This is the middle of a servo motor's body. It grips the stator core, carries its heat away and joins the two end shields. Measure from the front joint face; the rear joint face is at 50 mm.

The core is a steel pack 122.18 ±0.055 mm across and 50 mm long, standing from 6 to 56 mm. It must not slip at 21.5 N m with everything at 105 °C. Each shield offers a 126 mm bore, 5.3 mm deep in front and 7.2 mm behind, to be centred and sealed with a 1.5 mm O-ring cord. Four M5 screws come in from each end on a 138 mm circle, at 59° and every 90° from there, reaching up to 9.5 mm past the joint. The outside stays within the 130 mm square flange and leaves its corners open for the mounting screws. IP65, no fan, 20,000 a year.

Holding torque when hot decides this part. Aluminium outgrows the steel core by 0.0014 mm a kelvin, so the fit must start large. A bore of 122 +0/−0.04 gives 0.125 to 0.275 mm; at 105 °C the slackest pair keeps 0.006 mm, which needs a hot torque test. The tightest puts about 145 MPa into the wall for good, which favours extruded 6063-T6 over a porous casting. It also conducts heat well.

The profile brings ribbed blocks for cooling and for the M5 threads, which are 12 mm deep. It is sawn, and turned to 61 mm overall. The bore stops at a 1.5 mm shoulder that sets the core's place.

The shrink fit widens the spigots. The front one is turned to 125.9 mm to allow for that; the rear one is turned to 126.2 mm, and finished to 125.96 mm once the core is in. Each carries an O-ring groove. Under the rear one only 0.8 mm of wall is left, the part's weak spot.

The rear spigot is finished last because no size turned beforehand suits every core. It widens by 0.16 mm at a fit of 0.18 mm, so by 0.11 mm at the slackest and 0.24 mm at the tightest, 0.275 mm. Turned to 125.8 mm, it would measure 126.04 mm over the tightest core, 0.04 mm too much for the shield's bore; turned small enough for that core, it would have 0.17 mm of play over the slackest. From 126.2 mm it grows to between 126.31 and 126.44 mm, so finishing takes 0.35 to 0.48 mm off the diameter and leaves 0.04 mm of play with every core. The winding is covered against chips meanwhile, and the groove's edges are deburred before the O-ring goes on.

The model, in CadQuery:

```python
"""Housing."""

from math import cos, hypot, radians, sin
import cadquery as cq

FRAME = 130
FRAME_R = FRAME / 2
FRONT_L = 16.5
HOUSING_L = 50
REAR_Z = FRONT_L + HOUSING_L
BLOCK_IN, BLOCK_OUT = 20, 42
BLOCK_MID = (BLOCK_IN + BLOCK_OUT) / 2
BLOCK_R = 0.9
BLOCK_ROOT_R = 1.5
GROOVES, GROOVE_PITCH, GROOVE_W, GROOVE_DEPTH = 4, 5, 3, 2.5
VOID = [(24.5, 60.4), (39, 60.4), (39, 52.5)]  # in the blocks that carry no screw
VOID_R = 1.4
TIE_CIRCLE, TIE_ANGLE = 138, 59
TIE_THREAD_L = 12
SPIGOT_D = 126
SPIGOT_PLAY = 0.04
FRONT_SWELL = 0.06  # the stator's shrink fit widens the front spigot by this, so it is turned that much smaller
REAR_STOCK = 0.24  # left on the rear spigot, which is finished to 125.96 once the stator is in
FRONT_SPIGOT_L, REAR_SPIGOT_L = 5, 6
GLAND_W = 2
SPIGOT_GLAND_D = 123.6  # squeezes the cords by 22 to 25 % once the spigots have widened
FRONT_GLAND_AT, REAR_GLAND_AT = -2.2, HOUSING_L + 3.3
SHOULDER_D = 119
SHEET, SHEETS = 0.5, 100
STACK_L = SHEET * SHEETS
STACK_END_Z = REAR_Z + REAR_SPIGOT_L
STACK_Z = STACK_END_Z - STACK_L
STATOR_D = 122


def polar(r, angle):
    return r * cos(radians(angle)), r * sin(radians(angle))


def circle_of(d, count, start=0):
    """The centres of holes that are evenly spaced on a circle."""
    return [polar(d / 2, start + k * 360 / count) for k in range(count)]


TIE_HOLES = circle_of(TIE_CIRCLE, 4, TIE_ANGLE)


def turned(points):
    """A section through the Z axis, from (r, z) points, revolved."""
    return cq.Workplane("XZ").polyline(points).close().revolve(360, (0, 0, 0), (0, 1, 0))


def bored(profile):
    """All that a bore with this profile takes away."""
    return turned([(0, profile[0][1]), *profile, (0, profile[-1][1])])


def faced(profile, beyond):
    """All that lies beyond a turned profile, up to that height."""
    return turned([*profile, (profile[-1][0], beyond), (profile[0][0], beyond)])


def ribbed_body(z, length):
    """The body's outline, extruded: a round, and two blocks on each side."""
    body = (
        cq.Workplane("XY", origin=(0, 0, z))
        .circle(FRAME_R)
        .extrude(length)
        .pushPoints([(0, BLOCK_MID), (0, -BLOCK_MID)])
        .rect(FRAME, BLOCK_OUT - BLOCK_IN)
        .extrude(length)
        .pushPoints([(BLOCK_MID, 0), (-BLOCK_MID, 0)])
        .rect(BLOCK_OUT - BLOCK_IN, FRAME)
        .extrude(length)
    )

    def is_root(edge):
        c = edge.Center()
        return min(abs(c.x), abs(c.y)) > 1 and hypot(c.x, c.y) < FRAME_R + 0.1

    def is_corner(edge):
        c = edge.Center()
        return min(abs(c.x), abs(c.y)) > 1 and max(abs(c.x), abs(c.y)) > FRAME_R - 0.01

    body = body.edges("|Z").filter(is_root).fillet(BLOCK_ROOT_R)
    return body.edges("|Z").filter(is_corner).fillet(BLOCK_R)


def void(z, length):
    """The hollow in one of the four blocks that carry no screw."""
    return (
        cq.Workplane("XY", origin=(0, 0, z))
        .polyline([(-x, y) for x, y in VOID])
        .close()
        .extrude(length)
        .edges("|Z")
        .fillet(VOID_R)
    )


def grooves(z, length, sides, width=GROOVE_W, depth=GROOVE_DEPTH):
    """The grooves of the blocks on the given sides (1, -1) of each face's middle."""
    across = [side * BLOCK_MID + (k - (GROOVES - 1) / 2) * GROOVE_PITCH for side in sides for k in range(GROOVES)]
    return (
        cq.Workplane("XY", origin=(0, 0, z))
        .pushPoints([(x, y) for x in (-FRAME_R, FRAME_R) for y in across])
        .slot2D(2 * depth, width)
        .extrude(length)
        .pushPoints([(x, y) for x in across for y in (-FRAME_R, FRAME_R)])
        .slot2D(2 * depth, width, 90)
        .extrude(length)
    )


FRONT_SPIGOT_R, REAR_SPIGOT_R = ((SPIGOT_D - SPIGOT_PLAY + extra) / 2 for extra in (-FRONT_SWELL, REAR_STOCK))
HOUSING_END_AT = HOUSING_L + REAR_SPIGOT_L
SHOULDER_AT = STACK_Z - FRONT_L
HOLLOW_R = SHOULDER_D / 2 - 0.5
HOUSING_FRONT = [(FRAME * 0.62, 0), (FRONT_SPIGOT_R, 0), (FRONT_SPIGOT_R, 0.3 - FRONT_SPIGOT_L), (FRONT_SPIGOT_R - 0.3, -FRONT_SPIGOT_L), (HOLLOW_R, -FRONT_SPIGOT_L)]
HOUSING_REAR = [(FRAME * 0.62, HOUSING_L), (REAR_SPIGOT_R, HOUSING_L), (REAR_SPIGOT_R, HOUSING_END_AT - 0.5), (REAR_SPIGOT_R - 0.5, HOUSING_END_AT),  # finishing leaves 0.3 of this chamfer
                (HOLLOW_R, HOUSING_END_AT)]
HOUSING_BORE = [(STATOR_D / 2 + 0.3, HOUSING_END_AT), (STATOR_D / 2, HOUSING_END_AT - 0.3), (STATOR_D / 2, SHOULDER_AT)]


def housing_profile(z, length):
    """The extruded profile; it is bored out up to the stator's shoulder."""
    body = ribbed_body(z, length).cut(grooves(z, length, (1, -1)))
    hollow = void(z, length)
    for k in range(4):
        body = body.cut(hollow.rotate((0, 0, 0), (0, 0, 1), k * 90))
    return body.cut(cq.Workplane("XY", origin=(0, 0, z)).circle(SHOULDER_D / 2).extrude(length))


housing = (
    housing_profile(-FRONT_SPIGOT_L, FRONT_SPIGOT_L + HOUSING_END_AT)
    .cut(faced(HOUSING_FRONT, -FRAME))
    .cut(faced(HOUSING_REAR, FRAME))
    .cut(bored(HOUSING_BORE))
)

for gland_at in (FRONT_GLAND_AT, REAR_GLAND_AT):
    housing = housing.cut(
        cq.Workplane("XY", origin=(0, 0, gland_at))
        .circle(FRAME_R)
        .circle(SPIGOT_GLAND_D / 2)
        .extrude(GLAND_W / 2, both=True)
    )

for face_z, depth in ((0, TIE_THREAD_L), (HOUSING_L, -TIE_THREAD_L)):
    housing = housing.cut(
        cq.Workplane("XY", origin=(0, 0, face_z)).pushPoints(TIE_HOLES).circle(5 / 2).extrude(depth)
    )

result = housing
```
